The head of a ball launcher tilts between two side plates on a turning neck. This is the plate on the drive side; 2,000 a year are needed.

In side view the tilt axis is (0, 0), x forward, z up, in mm:
- The neck has a flat, 28 mm from its mid-plane, with M3 threads at (-64, -75) and (-40, -75), and a shoulder at z = -80.
- The tilt pin has an M5 x 5 thread at (0, 0). Its shoulder seats 33 mm from the mid-plane.
- A toothed sector seats in the same plane, with M3 screws at (5, 13) and (4, -14).
- A drive pinion, 14.8 mm across, passes through that plane. It travels at 36.4 mm radius from -38° to +17°.
- A trim cover has 2.8 mm pegs at (-15, -33) and (-44, -62).
- Under the head hang a drive box and its plug, out to 30 and 29.5 mm from the mid-plane. With the head level, the box begins at x = 20 and reaches up to z = -36; the plug begins at x = 11 and reaches up to z = -48. The head tilts from -20° to +35°.
- Loads: 8 N down at the pin and 2.3 N m through the sector.

From the neck's flat at 28 mm to the seats at 33 mm there is exactly 5 mm, and the pin's thread is 5 mm long. A flat 5 mm steel plate fills that without spacers and takes the pin's and the sector's threads directly. It is laser cut, then drilled and tapped.

The plate is a leaning strip from the neck to the tilt axis, about 35 mm wide. The moment at the foot is 2.3 + 8 x 0.052 = 2.7 N m, which gives under 3 MPa in the strip and about 113 N at each foot screw, 24 mm apart. The foot's lower edge stands on the neck's shoulder, which sets the plate's height.

The nose ends about 20 mm in front of the axis. At its lowest point the pinion's rim reaches back to x = 36.4 x cos 38° - 7.4 = 21.3 mm, so it passes in front of the plate. The strip's front edge is hollow for the plug: with the head 20° down, the plug's upper rear corner comes to (-6.1, -48.9), about 2 mm clear of the edge. Two plain 3 mm holes take the trim's pegs.

The model, in build123d:

```python
"""Side plate on the drive side, lying flat: x forward, y up (the brief's z), z = 0 on the neck's flat and z = 5 at the seats."""

from build123d import *

CLEAR = {2.2: 2.5, 2.9: 3.2, 3: 3.4, 3.5: 3.9, 3.9: 4.3, 4: 4.5, 5: 5.5, 6: 6.6}  # clearance hole of each screw
TURRET_Z = 878
PAN_COLLAR_Z1 = 42
PIVOT_X, PIVOT_Z = 52, 1000
CHEEK_T = 5
CHEEK_SCREW_X = 12
CHEEK_SCREW_Z = 925
CHEEK_FOOT = TURRET_Z + PAN_COLLAR_Z1 - PIVOT_Z
CHEEK = [(10, 28, 4), (-78, -76, 2), (-78, CHEEK_FOOT, 1), (-21, CHEEK_FOOT, 1), (-10, -50, 40), (3, -35, 15), (20, -28, 6)]
NEAR_NOSE = [(19, 8, 8)]
CHEEK_SCREWS = [(s * CHEEK_SCREW_X - PIVOT_X, CHEEK_SCREW_Z - PIVOT_Z) for s in (-1, 1)]
TRIM_PEGS = [(-15, -33), (-44, -62)]
PEG_D = 3
SECTOR_SCREWS = [(5, 13), (4, -14)]


def rounded(corners):
    """A closed outline through (x, y) or (x, y, radius)."""
    with BuildSketch() as outline:
        Polygon(*[c[:2] for c in corners], align=None)
        for x, y, r in (c for c in corners if c[2:] and c[2]):
            fillet(outline.vertices().sort_by_distance((x, y, 0))[0], r)
    return outline.sketch


CHEEK_HOLES = [*[(*at, CLEAR[3]) for at in CHEEK_SCREWS], *[(*at, PEG_D) for at in TRIM_PEGS]]
NEAR_CHEEK_TAPS = [(0, 0, 5), *[(*at, 3) for at in SECTOR_SCREWS]]
blank = rounded(CHEEK + NEAR_NOSE)
taps = NEAR_CHEEK_TAPS

with BuildPart() as plate:
    with BuildSketch():
        add(blank)
    extrude(amount=CHEEK_T)
    for x, z, d in CHEEK_HOLES + taps:
        with Locations((x, z)):
            Hole(d / 2)

result = plate.part
```
